- Holds the pilot's camera of a small quadcopter and lets its tilt be set by hand, from 0 to 40° up.
- Datum: craft centre on the floor; nose towards -y, z up.
- Camera: 19 x 19 mm, with an M2 thread 3.5 mm deep in each side. Tilt axis along x at y -53, z 31.5. Its back is 9 mm behind the axis. At full tilt its lower edge dips to z 18.4.
- Carrier plate: underside at z 20, 1.5 mm thick, with M2 nuts at (±14.5, -36). A notch 24 mm wide, open to the front, ends at y -37.
- The set angle must hold in flight, with a definite stop at both ends.
- Load: a 6 g camera at 5 g, 0.3 N, and knocks from the front.
- Yearly need: 10,000.

A clamped pivot needs cheeks that yield and grip, and the nose takes knocks, so the bracket is TPU. At 10,000 a year it is injection moulded, with 0.6° of draft on the cheeks and the pivot holes cored from each side.

The camera's lower edge swings below the carrier plate, so nothing can lie beneath it. The base therefore stays behind y -44. It is 35 mm wide, 11.5 mm long and 2.5 mm thick, and is screwed up against the plate. From it, two 2.2 mm cheeks rise through the notch and lean forward to the pivot.

An M2 x 5 screw passes each cheek and enters the camera by 2.8 mm. Tightening it presses the soft cheek on the camera's side, which holds the angle.

A rib 1.5 mm wide inside each cheek gives the stops. Its upright front meets the camera's back at 0°, and its sloping upper part meets it at 40°.

The model, in CadQuery:

```python
"""Camera bracket. Two cheeks on a base that is screwed under the gimbal plate; the camera's back meets a rib on each at both ends of its tilt."""

from math import acos, atan2, cos, hypot, pi, radians, sin, tan
import cadquery as cq

LANDING_PAD = (19, 6, 2)
BOTTOM_T = 1.5
GIMBAL_T = 1.5
COLUMN_L = 23
BOTTOM_Z = LANDING_PAD[2]
FLOOR_Z = BOTTOM_Z + BOTTOM_T  # floor of the electronics bay
DECK_Z = FLOOR_Z + COLUMN_L  # underside of the top plate
M2_CLEAR = 2.2
BALL_GAP = 5
GIMBAL_Z = DECK_Z - BALL_GAP - GIMBAL_T
BRACKET_NUT = (14.5, -36)
GIMBAL_NOTCH_Y = -37
CAMERA_W = 19
CAMERA_BACK = 9
PIVOT_Y, PIVOT_Z = -53, 31.5  # the camera's tilt axis
TILT_MAX = 40
CHEEK_T, CHEEK_NOSE_R, CHEEK_BELLY, CHEEK_TOP = 2.2, 3, (-47.5, 27.5, 6), 34
BRACKET_FRONT, BRACKET_BACK, BRACKET_BASE_T, BRACKET_W, STOP_W = PIVOT_Y + CAMERA_BACK, -32.5, 2.5, 35, 1.5
MOUNT_DRAFT = 0.6


def belt(plane, circles):
    """The outline around an anticlockwise run of circles (x, y, r) joined by tangents."""
    normals = [atan2(y1 - y0, x1 - x0) - acos(max(-1, min(1, (r0 - r1) / hypot(x1 - x0, y1 - y0))))
               for (x0, y0, r0), (x1, y1, r1) in zip(circles, circles[1:] + circles[:1])]
    on = lambda circle, angle: (circle[0] + circle[2] * cos(angle), circle[1] + circle[2] * sin(angle))
    outline = cq.Workplane(plane).moveTo(*on(circles[0], normals[-1]))
    for k, circle in enumerate(circles):
        come, go = normals[k - 1], normals[k]
        turn = (go - come) % (2 * pi)
        if k > 0:
            outline = outline.lineTo(*on(circle, come))
        outline = outline.threePointArc(on(circle, come + turn / 2), on(circle, go))
    return outline.close()


def pair(x, y):
    return [(-x, y), (x, y)]


def cheek_outline():
    """Seen from the side (y, z); its back stands in the gimbal plate's notch."""
    back, lean = GIMBAL_NOTCH_Y - 0.5, (CHEEK_TOP - GIMBAL_Z) * tan(radians(MOUNT_DRAFT))
    return belt("YZ", [(BRACKET_FRONT + 1, GIMBAL_Z, 1), (back - 0.5, GIMBAL_Z - 0.5, 0.5), (back - lean - 1, CHEEK_TOP - 1, 1), (PIVOT_Y, PIVOT_Z, CHEEK_NOSE_R), CHEEK_BELLY])


def drafted(outline, x0, x1):
    """The side outline between x0 and x1, measured at the pivot's height; both sides draw in towards the top."""
    low, high = GIMBAL_Z - BRACKET_BASE_T, CHEEK_TOP + 2
    grow = lambda z: (PIVOT_Z - z) * tan(radians(MOUNT_DRAFT))
    wedge = (
        cq.Workplane("XZ")
        .polyline([(x0 - grow(low), low), (x1 + grow(low), low), (x1 + grow(high), high), (x0 - grow(high), high)])
        .close()
        .extrude(-PIVOT_Y + 10)
    )
    return outline.extrude(BRACKET_W / 2).intersect(wedge)


inner, back, lean = CAMERA_W / 2, GIMBAL_NOTCH_Y - 0.7, 0.1
tilt = radians(-TILT_MAX)
raised = [(PIVOT_Y + CAMERA_BACK * cos(tilt) - v * sin(tilt), PIVOT_Z + CAMERA_BACK * sin(tilt) + v * cos(tilt)) for v in (3.4, 8)]
rib_outline = (
    cq.Workplane("YZ")
    .polyline([(BRACKET_FRONT, GIMBAL_Z), (back + lean, GIMBAL_Z), (back - lean, raised[1][1]), *raised[::-1]])
    .close()
)
cheek = drafted(cheek_outline(), inner, inner + CHEEK_T).union(
    drafted(rib_outline, inner - STOP_W, inner + CHEEK_T / 2)
)

bracket = (
    cq.Workplane("XY", origin=(0, (BRACKET_FRONT + BRACKET_BACK) / 2, GIMBAL_Z - BRACKET_BASE_T))
    .box(BRACKET_W, BRACKET_BACK - BRACKET_FRONT, BRACKET_BASE_T, centered=(True, True, False))
    .edges("|Z and <Y")
    .chamfer(4)
    .faces(">Z")
    .workplane(origin=(0, 0, GIMBAL_Z))
    .pushPoints(pair(*BRACKET_NUT))
    .hole(M2_CLEAR)
    .union(cheek)
    .union(cheek.mirror("YZ"))
)
pivot = cq.Workplane("YZ").center(PIVOT_Y, PIVOT_Z).circle(M2_CLEAR / 2).extrude(BRACKET_W / 2, both=True)

result = bracket.cut(pivot)
```
